A transformer kiosk of up to 3000 kg is lifted by slings that hang plumb, round four pins that slide crosswise through its box skids, and any two pins must be able to carry it all, 14.7 kN each, with the sling at the pin's outer end. Measured from the skid's outer face, the skid is 100 mm wide, with 4 mm walls and two in-line holes of 48.5 mm; the roof edge hangs out to 118 mm, and a disc 80 mm across will be welded to the pin's outer end to keep the sling on. The pin is pulled out by hand until it stands 155 mm from the skid and is stopped there, pushes back in until the disc meets the skid, and works outdoors from −40 to +40 °C; 800 are needed a year.

Two things size this pin: a sling that has to hang clear of the roof edge, and holes of 48.5 mm. It is turned from S355NL bar, which takes the weld of the disc.

- **Shank:** 48 mm across, so it slides with 0.5 mm of play. With the sling at the far end it sees 14.7 kN × 155 mm / 10,860 mm³ = 210 MPa. Plain S235 yields at 215 MPa in bar this thick, and 2% is no reserve for a lift: if the crane's jerk adds a quarter to the load, the shank sees 262 MPa, and in S235 it would bend. Nor is plain S235 proved tough at −40 °C. So the bar is S355NL, which yields at 335 MPa in this thickness, is tested for toughness at −50 °C and can be welded as well. At the jerk it still has 22% in hand; a 45 mm shank would see 318 MPa and have only 5%.
- **Length:** 255 mm of shank is 155 mm outside plus the skid's 100 mm. The sling then has 37 mm between roof edge and disc.
- **Collar:** 55 mm across and 25 mm long, at the inner end. It overlaps the hole by about 3 mm all round and stops the pin at full reach. The pin goes in from the skid's inner side, so the disc is welded on afterwards.

The part in FreeCAD (millimetres):

```python
"""Trunnion. A lifting pin that slides through both walls of the skid. Drawn out as far as its collar, it holds the sling clear of wall and eave.
Z = 0 is the skid's inner face, and +Z leads outward. The pin is drawn standing 75 mm out of the skid, 80 mm short of its full reach."""

import FreeCAD as App
import Part
from FreeCAD import Vector

SKID = 100
TRUNNION_D = 48  # in S355NL bar; plain S235 would bend at a crane's jerk
TRUNNION_OUT = 75
TRUNNION_PULL, TRUNNION_COLLAR_D, TRUNNION_COLLAR = 80, 55, 25

r, collar, tail = TRUNNION_D / 2, TRUNNION_COLLAR_D / 2, -TRUNNION_PULL - TRUNNION_COLLAR
pin = Part.makeCylinder(r, SKID + TRUNNION_OUT - tail, Vector(0, 0, tail))
head = Part.makeCylinder(collar, TRUNNION_COLLAR, Vector(0, 0, tail))

result = pin.fuse(head).removeSplitter()
Part.show(result)
```
